Design the beam that makes the rover's two rockers swing equally and oppositely. It turns ±8 degrees about a vertical pin.

Measure from the pin's axis and from the plane of the two links. The link ends are 250 either side of the axis. Their balls are 16 wide, centred on the plane, and held by M12 x 35 screws from below. Each link pulls with up to 8 kN, square to the line between them and both the same way.

The bearing is double-row, 35 x 72 x 27, with its lower face 2 below the link plane. A 44 mm cap and a screw go onto its inner ring from above. The deck lies 5 below the link plane out to 205 either side of the axis, and 25 below it farther out, under the link ends. A battery wall stands 55 from the axis, parallel to the line between the links, over the middle 330 mm.

It works inside a dusty equipment box. One is needed.

Bending decides the arms. Beside the hub, 200 mm from the link, 8 kN gives 1,600 N m; a section 22 thick and 65 deep sees about 104 MPa. The arms taper from there to eyes of 18 mm radius, since the moment falls to nothing. I use 7075-T6, which also gives strong M12 threads in the eyes.

The arms lie on the balls, 8 above the link plane. The hub drops 10 further, so the link plane passes through the bearing and tilts it less. A shoulder 5 thick stops the outer ring from above, and its 64 mm opening lets the cap through.

The hub is 100 across, which stays 5 clear of the battery at any angle. Two flats 94 apart give the vise a grip. The bar is milled from solid, hub up, and the bearing seat is bored in that same clamping.

CAD program (FreeCAD, mm):

```python
"""Differential bar. The underside of the arms is z = 0, 8 above the link plane; the pin's axis is z."""

import FreeCAD as App
import Part
from FreeCAD import Vector

LINK_X = 250
BAR_BEARING, BAR_T, BAR_HUB_D, BAR_HUB_H, BAR_EYE, BAR_ROOT = (35, 72, 27), 22, 100, 10, 18, 36  # a double-row 3207
BAR_FLATS = 94  # across the hub, for the vise
BAR_SEAT = BAR_BEARING[1] - 0.04  # N7


def hub(z, height):
    """A length of the hub, its seam on +y, where the flats take it off."""
    return Part.makeCylinder(BAR_HUB_D / 2, height, Vector(0, 0, z)).rotated(Vector(0, 0, 0), Vector(0, 0, 1), 90)


# Arms with round ends
right_low, right_high = Vector(LINK_X, -BAR_EYE, 0), Vector(LINK_X, BAR_EYE, 0)
left_low, left_high = Vector(-LINK_X, -BAR_EYE, 0), Vector(-LINK_X, BAR_EYE, 0)
root_low, root_high = Vector(0, -BAR_ROOT, 0), Vector(0, BAR_ROOT, 0)
shape = Part.Wire([
    Part.LineSegment(left_low, root_low).toShape(),
    Part.LineSegment(root_low, right_low).toShape(),
    Part.Arc(right_low, Vector(LINK_X + BAR_EYE, 0, 0), right_high).toShape(),
    Part.LineSegment(right_high, root_high).toShape(),
    Part.LineSegment(root_high, left_high).toShape(),
    Part.Arc(left_high, Vector(-LINK_X - BAR_EYE, 0, 0), left_low).toShape(),
])
bar = Part.Face(shape).extrude(Vector(0, 0, BAR_T))

# Fillets where the arms meet the hub
bar = bar.fuse(hub(0, BAR_T)).removeSplitter()
corners = [
    e for e in bar.Edges
    if e.BoundBox.ZLength > BAR_T / 2 and abs(e.CenterOfMass.x) < BAR_HUB_D and abs(e.CenterOfMass.y) < BAR_ROOT
]
bar = bar.makeFillet(20, corners)

for x in (LINK_X, -LINK_X):
    bar = bar.cut(Part.makeCylinder(6, BAR_T, Vector(x, 0, 0)))

# Hub below the arms, and its flats
bar = bar.fuse(hub(-BAR_HUB_H, BAR_HUB_H))
bar = bar.common(Part.makeBox(3 * LINK_X, BAR_FLATS, 3 * BAR_T, Vector(-1.5 * LINK_X, -BAR_FLATS / 2, -1.5 * BAR_T)))
bar = bar.removeSplitter()

# Bearing seat from below, with a shoulder at the top
bar = bar.cut(Part.makeCylinder(BAR_SEAT / 2, BAR_BEARING[2], Vector(0, 0, -BAR_HUB_H)))
bar = bar.cut(Part.makeCylinder((BAR_BEARING[1] - 8) / 2, BAR_HUB_H + BAR_T, Vector(0, 0, -BAR_HUB_H)))
mouth = [
    e for e in bar.Edges
    if isinstance(e.Curve, Part.Circle)
    and abs(e.Curve.Radius - BAR_SEAT / 2) < 0.01
    and abs(e.CenterOfMass.z + BAR_HUB_H) < 0.01
]
bar = bar.makeChamfer(0.8, mouth)

result = bar
Part.show(result)
```
